- 120 a year: two for each leg of a person who is held standing in a mobility robot.
- The pad keeps the lower leg from moving sideways in a metal bracket. The user may not feel pressure there, so no hard edge may touch the leg.
- It lies on the flat inner face of a bracket wing. Datum: the wing's front fold and the height of the bracket's pivot.
- The wing's main area runs from 24 to 98 mm behind the fold and from 2 to 78 mm above the pivot, with a 48 × 32 mm window.
- The opposite wing's inner face is 144 mm away. About 100 mm must remain for the leg between two pads.
- Load: up to 120 N sideways in a stop. Trousers rub on it, and it is wiped clean.
- One shape for left and right.

Skin that feels nothing needs a soft, closed surface with no seam or rim. Self-skinning foam, poured in a two-part mould, gives cushion and wipeable skin in one step, and 120 a year justify a simple mould.

The wing is about 74 × 76 mm where the leg meets it. With its corners rounded, the pad is 104 × 115 mm. It overhangs the wing by 24 mm at the rear, and above and below by 11 mm near the front to 19 mm near the rear, so the leg meets foam before metal. It also covers the window.

Two pads of 20 mm leave 144 − 40 = 104 mm for the leg. Foam bears little where no metal backs it, and the wing without its window has 74 × 76 − 48 × 32 ≈ 4100 mm². At 120 N the mean pressure is thus about 0.03 N/mm². That is for the moment of a stop only; at rest the pads may do no more than touch the leg.

The edges are rounded to 8 mm on both faces, and the rear corners are cut back. The outline is the same above and below its middle, so one pad fits every wing. It is glued on its flat face.

CAD program (FreeCAD, mm):

```python
"""Calf pad, about the middle of its outline, which lies 70 mm behind the wing's front fold and 40 mm above the bracket's pivot.
x points to the rear and y up; either face may lie on the wing."""

import FreeCAD as App
import Part
from FreeCAD import Vector

KNEE_PAD_T = 20
CALF_PAD = (104, 116)


def cushion(corners, radius, thickness, edge):
    """A foam pad with round edges, from z = 0 up."""
    points = [Vector(x, y, 0) for x, y in corners]
    outline = Part.Face(Part.makePolygon(points + points[:1]))
    pad = outline.extrude(Vector(0, 0, thickness))
    upright = [e for e in pad.Edges if abs(e.CenterOfMass.z - thickness / 2) < 0.01]
    pad = pad.makeFillet(radius, upright)
    rims = [e for e in pad.Edges if abs(e.CenterOfMass.z - thickness / 2) > thickness / 2 - 0.01]
    return pad.makeFillet(edge, rims)


w, h = CALF_PAD[0] / 2, CALF_PAD[1] / 2
pad = cushion([(-w, -h + 8), (w - 20, -h), (w, -h + 26), (w, h - 26), (w - 20, h), (-w, h - 8)], 14, KNEE_PAD_T, 8)

result = pad
Part.show(result)
```
